In the wet half of a magnetic propeller coupling, a ring magnet 26 mm across and 30 mm long spins at 2,200 rpm in sea water at up to 1.0 MPa and would soon corrode, so it needs a jacket that its field can cross; one per vehicle, 25 a year. With the magnet's front face as datum, a stainless hub fills its bore and ends in a 26 mm head from 30 to 36 mm, with a 1.5 mm O-ring in a 23.7 mm groove, and epoxy fills what is left. A fixed cup surrounds it all, with a 30 mm bore and its floor 2.5 mm ahead of the datum, and wear may let the rotor creep 1 mm toward that floor.

Magnetic steel would short the field, and aluminium would corrode beside the stainless hub. Grade 2 titanium is non-magnetic and lasts in sea water.

The cup leaves 2 mm a side round the magnet. I split it evenly: an outside diameter of 28 mm leaves 1 mm of water, and a 26.06 mm bore leaves a wall of 0.97 mm. Even without the epoxy behind it, the wall would see only 1.0 x 14 / 0.97 = 14 MPa.

The closed end is 1 mm thick and lies against the magnet and hub. It stands 1.5 mm off the cup's floor, so 0.5 mm remains after the worst wear. The open end reaches over the hub's head, where the O-ring is squeezed about 21%, and its mouth widens by 0.45 mm a side to let the ring in uncut. It is bored and turned on the bar, parted off, and faced in a collet.

The model, in CadQuery:

```python
"""Rotor sleeve.

It is built along +y from the outer face of its closed end, so the magnet's front face, the brief's datum, lies at y = 1.
The stations below count from the vehicle's nose, where that datum is at 1187.
"""

import cadquery as cq

MAGNET_Y = (1187, 1217)
INNER_MAGNET = (18, 26)
WET_ROTOR_D = 28
SLEEVE_END = 1223

SLEEVE_BORE = INNER_MAGNET[1] + 0.06

origin = MAGNET_Y[0] - 1
length = SLEEVE_END - origin
outer_r = WET_ROTOR_D / 2
bore_r = SLEEVE_BORE / 2
edge = 0.3

# Half section: radius along x, length along y
sleeve = (
    cq.Workplane("XY")
    .polyline([
        (0, 0),
        (outer_r - edge, 0),
        (outer_r, edge),
        (outer_r, length - edge),
        (outer_r - edge, length),
        (bore_r + 0.45, length),
        (bore_r, length - 1.2),
        (bore_r, MAGNET_Y[0] - origin),
        (0, MAGNET_Y[0] - origin),
    ])
    .close()
    .revolve(360, (0, 0, 0), (0, 1, 0))
)

result = sleeve
```
